When a robot's waist overruns its range, a swinging lever with a flat upright side is driven at this sacrificial piece, which must take about 2.6 kJ within 30 mm of crushing and never push back with more than 120 kN, since the dog behind the lever shears at 176. It stands in a milled pocket of 30.5 mm radius, which cuts only about 3 mm into the face of an iron block and so is open at its sides and toward the lever, whose side arrives 30 mm from the pocket's axis; a Ø26 ledge, centred 23.9 mm from that axis on the block's side, carries it and may be tapped, and the turning part passes 45 mm above the ledge's level, over the pocket's inner edge but not over the ledge itself. Two are fitted to each robot, 400 a year, and a fitter must be able to change one with a hand tool.

A ring squeezed across its diameter folds at four hinges and keeps a fairly even force over a long stroke, so a slice of standard seamless tube does the job. Sawing, one drilled hole and blackening are all the work, which suits a piece that is thrown away.

Tube of 60.3 × 12.5 fits the pocket. At 42 mm long it starts to fold at about 2 · 235 · 12.5² · 42 / 47.8 = 65 kN, a little less for the screw's hole. The force rises as the ring flattens, to an estimated 115 kN, so 30 mm takes about 2.6 kJ; a crush test must confirm this. One test isn't enough: the force goes with the square of the wall, and seamless tube may be an eighth thicker than its nominal size, which alone would turn 115 kN into about 146, over the limit of 120. The steel adds to that, as 235 MPa is only the least that S235 may yield at. So a slice of every length of tube, about three lengths of 6 m a year, must be crushed before the rest is used. To refuse all that pass 120 kN would leave little tube, since 115 has room for only 2% more wall. But force and energy both go with the slice's length, so tube that is too strong must be sawn shorter, at 146 kN to 42 · 115 / 146 = 33 mm, with a screw as much shorter, and a second slice crushed to confirm it. A length that falls clearly short of 2.6 kJ at 42 mm is refused. The bore of 35.3 leaves 5 mm unclosed at the end of that stroke.

S235 is soft enough to fold without cracking. A 5.5 mm hole runs lengthwise through the middle of the wall, over the ledge, so one long M5 screw holds the tube and releases it.

CAD program (build123d, mm):

```python
"""Crush tube."""

import math
from collections import namedtuple
from functools import cache
from build123d import *

X, Y, Z = Vector(1, 0, 0), Vector(0, 1, 0), Vector(0, 0, 1)
DRAFT = 1
LEAD = 0.8
CRUSH_D = 60.3
CRUSH_WALL = 12.5
CRUSH_LONG = 42
CRUSH_SCREW = (5, 55)


def facing(at, way, x=None):
    return Plane(at, x or (Y if abs(way.X) > 0.99 else X if abs(way.X) < 0.01 else Y), way)


def outline(*corners):
    """A polygon; a third number rounds that corner."""
    area = sum(a[0] * b[1] - b[0] * a[1] for a, b in zip(corners, corners[1:] + corners[:1]))
    corners, ends, edges = corners[:: 1 if area > 0 else -1], [], []
    for before, corner, after in zip(corners[-1:] + corners[:-1], corners, corners[1:] + corners[:1]):
        p = Vector(*corner[:2])
        a, b = ((Vector(*c[:2]) - p).normalized() for c in (before, after))
        r, half = corner[2] if len(corner) > 2 else 0, math.radians(a.get_angle(b)) / 2
        ends.append((p + a * (r / math.tan(half)), p + b * (r / math.tan(half))) if r else (p, p))
        if r:
            edges.append(Edge.make_three_point_arc(ends[-1][0], p + (a + b).normalized() * (r / math.sin(half) - r), ends[-1][1]))
    lines = [Edge.make_line(a[1], b[0]) for a, b in zip(ends, ends[1:] + ends[:1])]
    face = Face(Wire(lines + edges))
    return Sketch([face if face.normal_at().Z > 0 else -face])


def oblong(a, b, wide):
    with BuildSketch() as sketch:
        SlotCenterPoint(((a[0] + b[0]) / 2, (a[1] + b[1]) / 2), b, wide)
    return sketch.sketch


def pad(x0, x1, y0, y1, r):
    return outline((x0, y0, r), (x1, y0, r), (x1, y1, r), (x0, y1, r))


def post(sketch, z0, z1, r=0, draft=DRAFT):
    """A sketch drawn from z0 to z1 with draft, its far edge rounded."""
    with BuildPart() as part:
        extrude(sketch, abs(z1 - z0), dir=Z, taper=draft)
        if r:
            fillet(part.faces().sort_by(Axis.Z)[-1].edges(), r)
    return Pos(0, 0, z0) * (part.part if z1 > z0 else part.part.mirror(Plane.XY))


def corners_of(profile):
    """A turned profile as (radius, z) corners: its chamfers cut, its radii kept as a third number."""
    points, out = [Vector(c[0] / 2, c[1]) for c in profile], []
    for k, (p, corner) in enumerate(zip(points, profile)):
        size = corner[2] if len(corner) > 2 else 0
        ends = [p + (q - p).normalized() * size for q in (points[k - 1], points[(k + 1) % len(points)])]
        out += [(q.X, q.Y) for q in ends] if size > 0 else [(p.X, p.Y, -size) if size else (p.X, p.Y)]
    return out


@cache
def turned(*profile):
    """(diameter, z) corners turned about z; a third number chamfers that corner, a negative one rounds it."""
    with BuildPart() as part:
        revolve(Plane.XZ * outline(*corners_of(profile)), Axis.Z)
    return part.part


def ring(bore, d, z0, z1):
    return turned((bore, z0), (d, z0), (d, z1), (bore, z1))


Seat = namedtuple("Seat", "at way d deep rough inner fit mouth", defaults=[0, None, False, None])
Land = namedtuple("Land", "at way long wide deep")  # a milled flat
Slot = namedtuple("Slot", "at way along d long deep")  # for a dowel of diameter d
Drilling = namedtuple("Drilling", "at way d deep thread pitch ream sink", defaults=[0, 0, False, 0])
PITCH = {3: 0.5, 4: 0.7, 5: 0.8, 6: 1, 8: 1.25, 10: 1.5, 12: 1.75, 16: 2, 20: 2.5}
TAP_DRILL = {3: 2.5, 4: 3.3, 5: 4.2, 6: 5, 8: 6.8, 10: 8.5, 12: 10.2, 16: 14, 20: 17.5}
CLEAR = {3: 3.4, 4: 4.5, 5: 5.5, 6: 6.6, 8: 9, 10: 11, 12: 13.5, 16: 17.5, 20: 22}
LAND_CORNER = 11


def tap_drill(hole):
    return TAP_DRILL[hole.d] if hole.pitch == PITCH.get(hole.d) else hole.d - hole.pitch


def cutter(feature):
    """What a seat, a flat, a slot or a drilling takes away."""
    f, place = feature, facing(feature.at, feature.way).location
    if isinstance(f, Land):
        return place * post(pad(-f.long / 2, f.long / 2, -f.wide / 2, f.wide / 2, LAND_CORNER), 0, f.deep, draft=0)
    if isinstance(f, Slot):
        half = (f.long - f.d) / 2
        return facing(f.at, f.way, f.along).location * post(oblong((-half, 0), (half, 0), f.d), 0, f.deep, draft=0)
    if isinstance(f, Seat):
        mouth = [(f.d, f.mouth - LEAD), (f.d + 2 * LEAD, f.mouth)] if f.mouth else [(f.d, f.deep)]
        return place * turned((0, 0), (f.d, 0), *mouth, (0, f.deep))
    core = tap_drill(f) if f.thread else f.d
    mouth = [(f.sink, 0), (f.d, (f.sink - f.d) / 2)] if f.sink else [(f.d, 0)]
    step = [(f.d, f.thread), (core, f.thread)] if f.thread else []
    return place * turned((0, -1), (mouth[0][0], -1), *mouth, *step, (core, f.deep), (0, f.deep + 0.3 * core))


def machined(blank, seats, holes=()):
    with BuildPart() as part:
        add(blank)
        for features in (seats, holes):
            if features:
                add([cutter(feature) for feature in features], mode=Mode.SUBTRACT)
    return part.part


CRUSH_HOLE = (CRUSH_D - CRUSH_WALL) / 2
CRUSH_HOLES = [Drilling(Vector(CRUSH_HOLE, 0, CRUSH_LONG), -Z, CLEAR[CRUSH_SCREW[0]], CRUSH_LONG + 2)]


@cache
def make_crush_tube():
    return machined(ring(CRUSH_D - 2 * CRUSH_WALL, CRUSH_D, 0, CRUSH_LONG), [], CRUSH_HOLES)


result = make_crush_tube()
```
